The first stretch of a bottle conveyor needs a side wall on each hand, 94 mm apart, 24 a year, in a cellar that is hosed down. Taking x from the infeed end and heights from the idler's axis, the M8-bolted idler sits at x = 55 and must draw back 20 mm toward the end under up to 1.1 kN of chain pull; the chain's outer faces run at +54 and -54; cross ties meet the wall's inner face at +24 to +30 every 445 mm from x = 162, and others lie beneath it at -60. Guide brackets at x = 245, 945, 1,572 and 1,895 and sensors at x = 15 and 1,835 take M5 screws at -12 and +18, and at x = 2,440 the next wall butts on, joined by a splice with holes 15 mm before the joint at -27.5 and +18.5.

Both walls can be one part if every hole goes right through, so each plate has the holes for both hands and the sensor holes on one side stay empty.

It is laser-cut from 5 mm 304, flat, 2,440 × 111 mm. Five millimetres gives an M5 thread six turns, so brackets, sensors and splice screw straight in without nuts on the chain's side. There are 14 such threads.

The lower edge at -60 rests on the ties and covers the returning chain. The upper edge at +51 stays 3 mm below the slats' top, so a bottle that stands a little aside does not catch on it.

The idler's slot is 9 mm high and 29 mm long: an M8 clearance hole drawn out by the 20 mm of take-up.

The part in build123d (millimetres):

```python
"""Infeed side. Its infeed end lies at x = -645 and the idler's axis at z = 878; the brief counts from these."""

import math
from collections import namedtuple
from functools import cache
from build123d import *

PITCH = {3: 0.5, 4: 0.7, 5: 0.8, 6: 1.0, 8: 1.25, 10: 1.5, 12: 1.75, 16: 2.0}  # ISO metric coarse threads
CLEAR = {3: 3.4, 4: 4.5, 5: 5.5, 6: 6.6, 8: 9, 10: 11, 12: 13.5, 16: 17.5}  # clearance holes
COUNTERBORE = {3: 6, 4: 7.5, 5: 9, 6: 11, 8: 14}
SUNK_HEAD = 2.24  # ISO 10642, times the thread
PX = (1, 0, 0)
PY = (0, 1, 0)
PZ = (0, 0, 1)
NZ = (0, 0, -1)
STATION_ZS = (1330, 1370)
OUTFEED_STATION = (3890, 886)
WHEEL_Z = 878
IDLER_X, SPROCKET_X = -590, 4185
SIDE_T = 5
SIDE_Z = (818, 929)
SIDE_JOINTS = (-645, 1795, 3795, 4258)
TAKE_UP = 20
SPLICE_HOLES = (30, 46)
GUARD_X = 4165
GUARD_TOP = 936
SPARE_HOLES = ((3726, 895), (3726, 920), (3879, 888), (4026, 920), (4135, 920))
BRACKET_XS, STAR_BRACKET_X, OUTFEED_BRACKET_XS, GUIDE_BOLT_ZS = (-400, 300, 927, 1250), 3590, (3940, 3995), (866, 896)
LANE_SENSOR_X, QUEUE_SENSOR_X = -630, 1190
GEAR_BOLTS = ((-88, 62), 80)
FLANGE_BEARING_PITCH = 71
Bore = namedtuple("Bore", "at along d depth tap blind head sink", defaults=(False, False, None, None))
STANDING = (Align.CENTER, Align.CENTER, Align.MIN)


def drilled(d, points, along, depth):
    return [Bore(p, along, d, depth) for p in points]


def cleared(m, points, along, depth, head=0, sunk=False):
    """Clearance holes for screws; head: the depth of a counterbore."""
    return [Bore(p, along, CLEAR[m], depth, head=(COUNTERBORE[m], head) if head else None, sink=round(SUNK_HEAD * m + 0.1, 1) if sunk else None) for p in points]


def tapped(m, points, along, depth, blind=False):
    return [Bore(p, along, m, depth, True, blind) for p in points]


def facing(at, way):
    """The place at a point whose Z points the given way."""
    return Location(Plane(origin=at, z_dir=way))


def cut_holes(holes):
    """Cuts the holes into the part that is being built. Under a blind thread the tap drill goes three pitches on."""
    kinds = {}
    for h in holes:
        kinds.setdefault(h[2:], []).append(facing(h.at, h.along))
    for (d, depth, tap, blind, head, sink), places in kinds.items():
        with Locations(*places):
            Cylinder(d / 2, depth, align=STANDING, mode=Mode.SUBTRACT)
            if tap and blind:
                Cylinder(round(d - PITCH[d], 1) / 2, depth + 3 * PITCH[d], align=STANDING, mode=Mode.SUBTRACT)
            if head:
                Cylinder(head[0] / 2, head[1], align=STANDING, mode=Mode.SUBTRACT)
            if sink:
                Cone(sink / 2, d / 2, (sink - d) / 2, align=STANDING, mode=Mode.SUBTRACT)


def span(width, middle=0):
    return middle - width / 2, middle + width / 2


def grid(xs, ys, z=0):
    return [(x, y, z) for x in xs for y in ys]


def corner_arc(before, here, behind, radius):
    """Start, middle and end of the arc that rounds a corner."""
    a, b = (before - here).normalized(), (behind - here).normalized()
    half = math.radians(a.get_angle(b)) / 2
    return [here + a * (radius / math.tan(half)), here + (a + b).normalized() * (radius / math.sin(half) - radius), here + b * (radius / math.tan(half))]


def outline(corners):
    """A sketch from corners (x, y) or (x, y, radius)."""
    points = [Vector(*c[:2]) for c in corners]
    stops = [corner_arc(points[k - 1], points[k], points[(k + 1) % len(points)], c[2]) if len(c) > 2 and c[2] else [points[k]] for k, c in enumerate(corners)]
    edges = [Edge.make_three_point_arc(*s) for s in stops if len(s) == 3]
    edges += [Edge.make_line(s[-1], t[0]) for s, t in zip(stops, stops[1:] + stops[:1]) if (s[-1] - t[0]).length > 1e-6]
    face = Face(Wire(edges))
    return Sketch() + (face if face.normal_at().Z > 0 else -face)


def rounded(x, y, radius=0):
    return outline([(x[0], y[0], radius), (x[1], y[0], radius), (x[1], y[1], radius), (x[0], y[1], radius)])


def prism(sketch, axis, limits, mode=Mode.ADD):
    """Extrudes a sketch between two coordinates. Its own axes are (y, z) along X, (x, z) along Y, and (x, y) along Z."""
    plane, way = {"X": (Plane.YZ, PX), "Y": (Plane.XZ, PY), "Z": (Plane.XY, PZ)}[axis]
    extrude(Pos(Vector(way) * min(limits)) * (plane * sketch), amount=abs(limits[1] - limits[0]), dir=way, mode=mode)


def lug_holes(pitch, thick, m=6):
    return cleared(m, grid([0], span(pitch), thick), NZ, thick)


STATION_HOLES = lug_holes(STATION_ZS[1] - STATION_ZS[0], 6)
SPLICE_Z = sum(SIDE_Z) / 2


def side_holes(section, rear=False):
    across = lambda points: [(x, 0, z) for x, z in points]
    start, end = SIDE_JOINTS[section:section + 2]
    taps = [(x, z) for joint in SIDE_JOINTS[1:3] for x in span(SPLICE_HOLES[0], joint) for z in span(SPLICE_HOLES[1], SPLICE_Z)]
    taps += [(x, z) for x in (*BRACKET_XS, STAR_BRACKET_X, OUTFEED_BRACKET_XS[rear], *((LANE_SENSOR_X, QUEUE_SENSOR_X) if section == 0 else ())) for z in GUIDE_BOLT_ZS]
    holes = tapped(5, across([p for p in taps if start < p[0] < end]), PY, SIDE_T)
    holes += drilled(6, across([p for p in SPARE_HOLES if start < p[0] < end and not rear]), PY, SIDE_T)
    if section == 2 and rear:
        holes += tapped(6, across([(OUTFEED_STATION[0], OUTFEED_STATION[1] + h.at[1]) for h in STATION_HOLES]), PY, SIDE_T)
        holes += drilled(30, across([(SPROCKET_X, WHEEL_Z)]), PY, SIDE_T)
        holes += tapped(5, across([(SPROCKET_X + x, z) for x in GEAR_BOLTS[0] for z in span(GEAR_BOLTS[1], WHEEL_Z)]), PY, SIDE_T)
    elif section == 2:
        holes += cleared(5, across([(x, WHEEL_Z) for x in span(FLANGE_BEARING_PITCH, SPROCKET_X)]), PY, SIDE_T)
    return holes


@cache
def make_conveyor_side(section, rear=False):
    (start, end), (low, high) = SIDE_JOINTS[section:section + 2], SIDE_Z
    top = [(end, GUARD_TOP, 3), (GUARD_X, GUARD_TOP), (GUARD_X, high)] if section == 2 else [(end, high)]
    with BuildPart() as side:
        prism(outline([(start, low), (end, low), *top, (start, high)]), "Y", (0, SIDE_T))
        if section == 0:  # the idler is drawn back in this slot to take up the chain
            prism(rounded((IDLER_X - TAKE_UP - CLEAR[8] / 2, IDLER_X + CLEAR[8] / 2), span(CLEAR[8], WHEEL_Z), CLEAR[8] / 2), "Y", (0, SIDE_T), Mode.SUBTRACT)
        cut_holes(side_holes(section, rear))
    return side.part


result = make_conveyor_side(0)
```
